Two of these stand on the deck of a hotel delivery robot and carry its shelves. Heights are from the deck; y is rearward from the post's centreline.
- An M6 screw comes up through the 3 mm deck.
- Shelf flanges lie on the inner side. M4 screws: y 3, heights 64.5, 84.5, 320.5, 340.5, 417.5, 437.5, 577, 621.
- 4 mm dowels beside them: y −5, heights 56.5, 92.5, 312.5, 348.5, 409.5, 445.5, 569, 629. They set the door gaps.
- Side cover: 4.2 mm screws pass right through from inside, y 0, heights 104 and 281.
- Base cover: M4 screw from the front, height 27.
- Side cover and shelf flange leave 15 mm between them.
- Load: 45 N sideways at the top.
- 6,000 a year; left and right should be one part.

Nineteen cross holes in a straight post point to bar stock. A 15 x 20 mm 6061-T6 bar is sawn to 636 mm, then drilled, reamed and tapped in one jig, so all dowel heights come from one setting. A bent sheet post would be too thin for the threads.

The bar's 15 mm fills the space between flange and cover. Even if it stood alone like a mast, 45 N at the top would bend it by 26 N m at the lowest dowel hole. With 16 mm of width left there, that is 26,000 / 600 = 43 MPa, far below yield.

Dowels and screws sit on two lines, 8 mm apart, which leaves 7 mm of metal between neighbouring holes; on one line it would be 4 mm. All cross holes go right through, which lets the same post serve left and right. The foot has an M6 thread 16 mm deep, as aluminium threads need length.

The part in CadQuery (millimetres):

```python
"""Front upright. Its z counts from the floor: the foot stands on the deck at z = 199."""

import cadquery as cq

SLOT_TOP = 241
STEEL = 3
DECK_Z = 196
DECK_TOP = DECK_Z + STEEL
COVER_SCREW_Z = 226
SHELF_T, TIER_H = 2.5, 316
TIERS = [(SLOT_TOP + SHELF_T, 0), (596.5, 40)]  # top of the floor shelf, and how far the tier's doors stand back
MID_Z = TIERS[0][0] + TIER_H
UPRIGHT_Y = 50
UPRIGHT = (15, 20)
UPRIGHT_TOP = 835
SHELF_SCREW_Y, SHELF_SCREWS, HEAD_SCREW_Z = UPRIGHT_Y + 3, (20, 40), (776, 820)
DOWEL_Y, SHELF_DOWELS, HEAD_DOWEL_Z = UPRIGHT_Y - 5, (12, 48), (768, 828)  # each plate seats on two dowels in each upright
DOWEL_D = 4
PANEL_SCREW_Z = (303, 480)


def at_shelves(heights):
    return [*(z + h for z, _ in TIERS for h in heights), *(MID_Z - h for h in heights)]


UPRIGHT_TAPS = [(SHELF_SCREW_Y - UPRIGHT_Y, z) for z in (*at_shelves(SHELF_SCREWS), *HEAD_SCREW_Z)]
UPRIGHT_DOWELS = [(DOWEL_Y - UPRIGHT_Y, z) for z in (*at_shelves(SHELF_DOWELS), *HEAD_DOWEL_Z)]

foot = cq.Workplane("XY", origin=(0, 0, DECK_TOP))
side = cq.Workplane("YZ", origin=(UPRIGHT[0] / 2, 0, 0))
front = cq.Workplane("XZ", origin=(0, -UPRIGHT[1] / 2, 0))

result = (
    cq.Workplane("XY", origin=(0, 0, DECK_TOP))
    .rect(*UPRIGHT)
    .extrude(UPRIGHT_TOP - DECK_TOP)
    .copyWorkplane(side)
    .pushPoints(UPRIGHT_TAPS)
    .hole(4)
    .copyWorkplane(side)
    .pushPoints(UPRIGHT_DOWELS)
    .hole(DOWEL_D)
    .copyWorkplane(side)
    .pushPoints([(0, z) for z in PANEL_SCREW_Z])
    .hole(4.5)
    .copyWorkplane(front)
    .pushPoints([(0, COVER_SCREW_Z)])
    .hole(4)
    .copyWorkplane(foot)
    .circle(6 / 2)
    .cutBlind(16)
    .copyWorkplane(foot)
    .circle(5 / 2)
    .cutBlind(18.3)
)
```
